A drive wheel hangs on a swinging arm, and the arm turns on a fixed 20 mm pin. The pin's inner end sits in a frame wall; this part supports it close to the arm. Take the pin's axis as datum.

- The frame's flat steel floor lies 30 mm below the axis.
- The face towards the arm is 71.5 mm outboard of the frame wall's outer face. A bush flange of 28 mm runs against it.
- Both pin holes must be in line.
- Radial load about 1.5 kN when the laden vehicle brakes, mostly fore-and-aft and upward.
- Sideways push 354 N from a scrubbing tyre, away from the arm.
- The arm swings less than 3° each way.
- Yearly need: 400.

The sideways push is the hardest on a flat plate, because it bends the lug about its thin direction. At 9.53 mm thick and 56 mm wide at the foot, the section modulus is 848 mm³, and 354 N at 30 mm gives 13 MPa. The 1.5 kN radial load puts only 8 MPa on the hole's wall.

It is a flat S355 piece, laser-cut and welded to the floor. The outline is a 22 mm radius round the pin, widening in straight flanks to the foot. That leaves 12 mm of steel round the finished hole and a 44 mm face, so the 28 mm bush flange runs fully on metal.

The hole is reamed to 20 mm only after welding, together with the one in the frame wall. Weld shrinkage then cannot put them out of line. A blank cut to the finished 20 mm would leave the reamer nothing to take off, so the model shows the hole as the laser cuts it, at 18 mm. The frame wall's designer is asked to have that hole cut at 18 mm too. After welding, both are bored in line, then reamed.

The model, in FreeCAD:

```python
"""Pivot lug."""

import FreeCAD as App
import Part
from FreeCAD import Vector
from math import acos, atan2, cos, degrees, hypot, radians, sin

PLATE_T = 9.53
BASE_Z = 40
PIVOT_Z = 70
PIN_D = 20
BORING_STOCK = 2  # left in the blank's hole, which is bored and reamed to PIN_D after welding


def polar(r, angle):
    return Vector(r * cos(radians(angle)), r * sin(radians(angle)), 0)


def link(a, ra, b, rb):
    """Two circles and what lies between their tangents."""
    towards = degrees(atan2(b.y - a.y, b.x - a.x))
    spread = degrees(acos((ra - rb) / hypot(b.x - a.x, b.y - a.y)))
    a1, a2 = [a + polar(ra, towards + way * spread) for way in (1, -1)]
    b1, b2 = [b + polar(rb, towards + way * spread) for way in (1, -1)]
    outline = [
        Part.Arc(a1, a + polar(ra, towards + 180), a2),
        Part.LineSegment(a2, b2),
        Part.Arc(b2, b + polar(rb, towards), b1),
        Part.LineSegment(b1, a1),
    ]
    return Part.Face(Part.Wire([curve.toShape() for curve in outline]))


lug = link(Vector(0, 0, 0), 22, Vector(0, BASE_Z - PIVOT_Z, 0), 28).extrude(Vector(0, 0, PLATE_T))
below_base = Part.makeBox(100, 50, PLATE_T + 2, Vector(-50, BASE_Z - PIVOT_Z - 50, -1))
lug = lug.cut(below_base)
hole = Part.makeCylinder((PIN_D - BORING_STOCK) / 2, PLATE_T + 2, Vector(0, 0, -1))
lug = lug.cut(hole)

result = lug
Part.show(result)
```
